- This is the walking surface of a prosthetic foot that is used without a shoe, on stones, in mud and in water.
- It bonds to the flat underside of a rubber foot, which has a cord layer set flush in it. There the foot's outline is about 223 mm long and 89 mm wide, with five toes, and its sides curve in toward the ground.
- Up to 8 mm of height is free below that face.
- The foot has a slit beside the big toe for a sandal's post: 2.5 mm wide, with a 5 mm eye at its end, about 187 mm ahead of the heel's end. The post must pass down through the sole.
- The toes bend up 25 degrees at every push-off, about a line slanted 36 degrees to the foot's width.
- Load: 700 N a step, 2,240 N at worst.
- Needed: 16,000 a year.

Wear and grip call for tread rubber. I press it from natural rubber, which also bonds to the rubber foot when the two are cured together.

The sole is 5 mm thick and flat on top. Its outline there is the foot's own, toes included, so the side runs on without a step. Toward the ground the edge curves in, and the flat that touches the floor is about 206 mm long. The foot can therefore roll over heel and toe without standing on a sharp edge.

It runs on under the toes in one piece. A joint at the bend line would be opened by every push-off. The sandal slit and its eye go straight through, at the same 2.5 and 5 mm as in the foot, so the post meets no ledge.

The model, in FreeCAD:

```python
"""Sole. The tread runs on under the toes.

The ground is at Z = 0, and the rubber foot's underside at Z = 5. The origin is about 45 mm ahead of the heel's end, and X runs along the line at which the toes bend, 36 degrees from the foot's width.
"""

import math
import FreeCAD as App
import Part
from FreeCAD import Vector

SOLE = 5
ANKLE_Z = 60  # base of the foot's ankle stub: the whole foot is modelled, and the sole is cut from it
NECK_TOP = 68
STUB_TOP = 120
STUB_BASE, STUB_TIP = (62, 70), (43, 50)  # across and along the foot: a cone of 9 degrees
FOOT = [
    (0, 11, 35, 13, -171, 0, -10, -14, -11, -18, -14, 0, 20, 28, 31, 40, 55, 50, 28),
    (2, 11, 41, 12, -176, -2, -15, -21, -20, -24, -18, -3, 23, 32, 35, 45, 60, 53, 30),
    (6, 11, 46, 12, -179, -4, -19, -25, -25, -27, -21, -5, 26, 35, 38, 48, 63, 55, 31),
    (10, 11, 47.5, 11, -178.5, -5, -19, -26.5, -27, -28, -22, -6, 27, 36, 39, 48, 63, 55, 30),
    (14, 11, 48, 10, -175, -5, -19, -27, -27.5, -28, -22, -7, 27, 36, 39, 47, 61, 52, 28),
    (17, 10.5, 48, 7, -168, -5, -19, -27, -27.5, -28, -23, -9, 26.5, 35.5, 38.5, 45, 55, 46, 25),
    (20, 10, 47.5, 3, -156, -5, -19, -27, -27.5, -28, -24, -12, 26, 35, 37.5, 42, 47, 38, 20),
    (27, 9, 46, -2, -128, -6, -19, -27, -28, -27, -24, -15, 23, 32, 35, 36.5, 37, 29, 14),
    (35, 7, 43, -1, -97, -7, -19, -27, -28, -26, -22, -13, 20, 29, 33, 33.5, 32, 26, 13),
    (42, 5.5, 40, 1, -70, -8, -19, -27, -28.5, -26, -20, -10, 17, 26.5, 31, 32, 30, 24, 13),
    (47, 4, 38, 0, -51, -9, -19.5, -27, -29, -26, -19, -10, 15.5, 25, 30, 31.5, 29, 22, 12),
    (52, 2.5, 36.5, 0, -41, -10, -20.5, -27.5, -30, -27, -19.5, -10, 14, 24, 29.5, 31, 27.5, 20.5, 10.5),
    (57, 1, 35.5, 0, -37, -11, -21.5, -28, -30.5, -28, -21, -11, 13, 23, 29, 31, 28, 21, 11),
    (61, 0, 35, 0, -35.5, -12, -22, -28.5, -31, -28.5, -22, -12, 12, 22, 28.5, 31, 28.5, 22, 12),
]
STATIONS = [k * math.pi / 8 for k in range(1, 8)]
TOE_SPLAY = 14  # the toes point outward
ON_TOES = App.Rotation(Vector(0, 0, 1), TOE_SPLAY)
ROOT_SLANT = 22
CLEFTS = [(-21, -175, 46), (-4.5, -170, 42), (9.5, -162, 38), (22.5, -150, 32)]  # x, y of the mouth, length
CLEFT_WIDTH, CLEFT_DRAW = 7, [(-1, 7), (0, 7), (0.3, 11), (0.55, 10), (1, 0), (9, 0)]  # to each side; at each share of its length, how far it draws the contours back
CLEFT_POINTS, FLANK_POINTS = 8, 20
SLIT_DEPTH, SLIT_WIDTH, SLIT_EYE = 36, 2.5, 5  # beside the big toe: a sandal's post snaps into the eye at its end
SCREW_Z = 76


def pairwise(items):
    return list(zip(items, items[1:]))


def blend(rows, step):
    """Rows at even steps, on curves that pass through the given ones and never overshoot them."""
    spans = [math.hypot(b[0] - a[0], max(abs(v - u) for u, v in zip(a[1:5], b[1:5]))) for a, b in pairwise(rows)]
    rates = [[(v - u) / h for u, v in zip(a, b)] for (a, b), h in zip(pairwise(rows), spans)]
    slopes = [rates[0], *([2 * p * q / (p + q) if p * q > 0 else 0 for p, q in zip(a, b)] for a, b in pairwise(rates)), rates[-1]]
    out, count = [], round(sum(spans) / step)
    for i in range(count):
        s, k = i * sum(spans) / count, 0
        while s > spans[k]:
            s, k = s - spans[k], k + 1
        t, h = s / spans[k], spans[k]
        out.append([(1 + 2 * t) * (1 - t) ** 2 * a + t * (1 - t) ** 2 * h * p + t * t * (3 - 2 * t) * b + t * t * (t - 1) * h * q for a, b, p, q in zip(rows[k], rows[k + 1], slopes[k], slopes[k + 1])])
    return [*out, list(rows[-1])]


def contour(ring):
    """A smooth closed curve through a ring of points."""
    curve = Part.BSplineCurve()
    curve.interpolate(Points=ring, PeriodicFlag=True, Parameters=[float(k) for k in range(len(ring) + 1)])
    return curve


def lofted(rings):
    return Part.makeLoft([Part.Wire([contour(ring).toShape()]) for ring in rings], True, False, False, 8)


def row_at(rows, z):
    """The row at that height, straight between its neighbours."""
    low, high = next(pair for pair in pairwise(rows) if pair[1][0] >= z)
    return [u + (v - u) * (z - low[0]) / (high[0] - low[0]) for u, v in zip(low, high)]


def foot_ring(z, heel_x, heel_y, toe_x, toe_y, *xs):
    ys = [heel_y + (toe_y - heel_y) * (1 - math.cos(t)) / 2 for t in STATIONS]
    inner, outer = ([Vector(x, y, z) for x, y in zip(side, ys)] for side in (xs[:7], xs[7:]))
    return [Vector(heel_x, heel_y, z), *inner, Vector(toe_x, toe_y, z), *outer[::-1]]


def stub_radii(z):
    """Half the stub's width and length at that height."""
    return [(u + (v - u) * (z - ANKLE_Z) / (STUB_TOP - ANKLE_Z)) / 2 for u, v in zip(STUB_BASE, STUB_TIP)]


def stub_row(z):
    a, b = stub_radii(z)
    return (z, 0, b, 0, -b, *(-a * math.sin(t) for t in STATIONS), *(a * math.sin(t) for t in STATIONS))


def toed(ring):
    """A contour with the clefts between the toes. Its points crowd round them, and keep to them from one height to the next."""
    curve = contour(ring)
    length = curve.length()
    off_toes = ON_TOES.inverted()
    fine = [off_toes.multVec(curve.value(curve.parameterAtDistance(length * k / 400, curve.FirstParameter))) for k in range(401)]
    inner = min(range(200), key=lambda k: fine[k].x)
    gather = 1 - 0.5 * (1 - hump(max(ring[0].z - 20, 0) / 60))
    marks = []
    for x, *_ in CLEFTS:
        k = next(k for k in range(inner, 400) if fine[k + 1].x > x * gather)
        marks.append(k + (x * gather - fine[k].x) / (fine[k + 1].x - fine[k].x))
    graded = [0.15 * s + 0.85 * s * s * (2.1 - 1.1 * s) for s in (k / FLANK_POINTS for k in range(FLANK_POINTS + 1))]
    spots = [marks[0] * (1 - s) for s in graded[:0:-1]]
    spots += [a + (b - a) * k / CLEFT_POINTS for a, b in pairwise(marks) for k in range(CLEFT_POINTS)]
    spots += [marks[-1] + (400 - marks[-1]) * s for s in graded[:-1]]
    points = [fine[int(s)] + (fine[int(s) + 1] - fine[int(s)]) * (s % 1) for s in spots]

    def drawn(p):
        return sum(row_at(CLEFT_DRAW, (p.y - mouth) / depth)[1] * max(1 - abs(p.x - x) / CLEFT_WIDTH, 0) ** 2.5 for x, mouth, depth in CLEFTS)

    return [ON_TOES.multVec(p + Vector(0, drawn(p), 0)) for p in points]


def foot_body():
    """One smooth form from the sole and the toes to the flat top of the stub."""
    return lofted([toed(foot_ring(*row)) for row in blend([*FOOT, *(stub_row(z) for z in (NECK_TOP, SCREW_Z, STUB_TOP))], 3)])


def slit_plan():
    """The slit for a sandal's post."""
    r, w = SLIT_EYE / 2, SLIT_WIDTH / 2
    neck = -math.sqrt(r**2 - w**2)
    a, b = Vector(-w, -2 * SLIT_DEPTH, 0), Vector(-w, neck, 0)
    c, d = Vector(w, neck, 0), Vector(w, -2 * SLIT_DEPTH, 0)
    edges = [
        Part.LineSegment(a, b).toShape(),
        Part.Arc(b, Vector(0, r, 0), c).toShape(),
        Part.LineSegment(c, d).toShape(),
        Part.LineSegment(d, a).toShape(),
    ]
    plan = Part.Face(Part.Wire(edges))
    eye = Vector(CLEFTS[0][0], CLEFTS[0][1] + SLIT_DEPTH - SLIT_EYE / 2, 0)
    plan.Placement = App.Placement(ON_TOES.multVec(eye), ON_TOES)
    return plan


def template(outline):
    """What a knife leaves when it is led upright round the outline."""
    return outline.translated(Vector(0, 0, -1)).extrude(Vector(0, 0, ANKLE_Z + 1))


def hump(share):
    """1 at 0, and smoothly down to nothing at -1 and 1."""
    return math.cos(math.pi / 2 * share) ** 2 if abs(share) < 1 else 0


part = foot_body().common(Part.makeBox(600, 600, SOLE + 10, Vector(-300, -300, -10)))
part = part.cut(template(slit_plan()))

# the sole has its own X along the line at which the toes bend
result = part.rotated(Vector(0, 0, 0), Vector(0, 0, 1), -(TOE_SPLAY + ROOT_SLANT))
Part.show(result)
```
